- Closes a two-jaw clamp on the root of a thin bending actuator, and presses the jaws' copper faces onto it.
- Also presses the current leads onto the outside of the jaws' copper: foil 0.05 mm thick, and on some clamps the bared ends of wires up to 0.4 mm thick.
- The closed clamp is 3.4 mm square over its copper, with corners rounded to about 0.55 mm.
- Measured back from the clamp's mouth: the loose jaw hinges at 5 mm, and neighbouring parts begin at 3.6 mm.
- The actuator reaches 12.5 mm out of the mouth and pushes with up to 35 mN at its tip, which prises the jaws apart.
- A technician must be able to take it off and put it back with tweezers, over the actuator.
- Fresh water at room temperature.
- 55 a year.

The prising moment about the loose jaw's hinge is 35 mN × 17.5 mm = 0.61 N mm. A band centred 2 mm behind the mouth acts 3 mm from the hinge, so it must squeeze with at least 0.2 N.

Natural rubber stretches over the clamp and comes off again without a tool beyond tweezers. I cut slices 3 mm long from tube with a 0.7 mm wall, which fit in front of the neighbouring parts when set 0.5 mm behind the mouth.

On the clamp the band takes a square form. Its own inside is 3.0 mm across against the clamp's 3.4 mm, so the rubber is stretched by about 10%. With a modulus near 1.6 MPa, two walls of 0.7 × 3 mm give 0.1 × 1.6 × 4.2 = 0.7 N, over three times the need. The matching round tube has a bore of 3.6 mm.

The leads are another matter, since a stretched band presses only where it turns. Each wall pulls with 0.35 N, and a face is flat for 1.15 mm on each side of its middle. A 0.4 mm wire there is pressed with about 2 × 0.35 × 0.4 / 1.15 = 0.2 N, and foil that reaches a rounded corner is pressed at the corner. But on some clamps foil 0.8 mm wide lies in the middle of the fixed jaw's face. It gets 2 × 0.35 × 0.05 / 0.75 = 0.05 N at best, and a wall this thick tends to bow clear of the flat. There the band misses the need: that foil must be soldered to the fixed jaw's copper before the actuator goes in.

CAD program (build123d, mm):

```python
"""Band. Stretched over both jaws, it squeezes their contacts onto the strip, and the foil leads onto the contacts. Its front end is at z = 0, 0.5 behind the clamp's mouth, and +Z runs back from the mouth."""

from build123d import *

BAND_L = 3
BAND_W = 4.4
BAND_R = 1.1
BAND_WALL = 0.7  # the band is 0.4 narrower inside than the clip and squeezes with 0.7 N, over three times what a blocked strip prises with

with BuildPart() as band:  # a slice of round tube of the same girth, drawn in the square form that it takes on the clamp, but unstretched
    with BuildSketch():
        RectangleRounded(BAND_W, BAND_W, BAND_R)
        RectangleRounded(BAND_W - 2 * BAND_WALL, BAND_W - 2 * BAND_WALL, BAND_R - BAND_WALL, mode=Mode.SUBTRACT)
    extrude(amount=BAND_L)

result = band.part
```
